A push button on an outdoor car charger works a switch inside the sealed housing, and this part must keep water out while passing on the push and the light of two lamps. Measured from the face of the switch's circuit board, the back of the housing's lid lies 5 mm up, and ribs on the lid leave a round seat 21.2 mm across. In the middle is a low tactile switch, with a lamp 6 mm to each side. The button's stem, about 4 mm thick, comes through the lid, rests 0.5 mm above the lid's back and moves 1.7 mm toward the board. Conditions are -30 to 50 °C and IP54; 20,000 stations a year use one each.

The seal has to bend at every press and still be soft at -30 °C, and light must pass through it. Clear silicone meets all three needs.

The rim is 21 mm across, 2 mm wide and 6 mm tall. Between lid and board it is squeezed to 5 mm, 1 / 6 = 17%, so fitting the board closes the seal.

Inside the rim is a 0.6 mm web, 0.5 mm below the rim's upper end. Once the rim is squeezed, the web sits 0.5 × 5 / 6 = 0.4 mm below the lid's back. The stem reaches it after 0.9 mm and pushes it in by 0.8 mm. Over the 6.7 mm of free web beside the middle, that stretches it by √(6.7² + 0.8²) - 6.7 = 0.05 mm, or 0.7%.

A stud under the web carries the push to the switch. It tapers from 3.6 to 3 mm, which leaves room for the lamps. With the rim squeezed it ends 1.4 mm above the board, and a full push would take it down to 0.6 mm, so the switch must stand lower than 1.4 mm and click before 0.6 mm.

The part is pressed from a weighed charge. The mould parts midway through the web, so flash stays off the rim's sealing ends.

The part in CadQuery (millimetres):

```python
"""Membrane."""

import cadquery as cq

MEMBRANE_D = 21
MEMBRANE_H = 6
MEMBRANE_GAP = 5


def make_membrane():
    r, low = MEMBRANE_D / 2, (MEMBRANE_GAP - MEMBRANE_H) / 2
    # drawn free: the rim is 1 taller than it sits, and its lower end, which rests on the board, is at Z = -0.5
    return (
        cq.Workplane("XZ")
        .polyline([
            (0, 1.8), (1.5, 1.8), (1.8, MEMBRANE_GAP - 0.6), (r - 2, MEMBRANE_GAP - 0.6), (r - 2, low), (r, low),
            (r, low + MEMBRANE_H), (r - 2, low + MEMBRANE_H), (r - 2, MEMBRANE_GAP), (0, MEMBRANE_GAP),
        ])
        .close()
        .revolve(360, (0, 0, 0), (0, 1, 0))
    )


result = make_membrane()
```
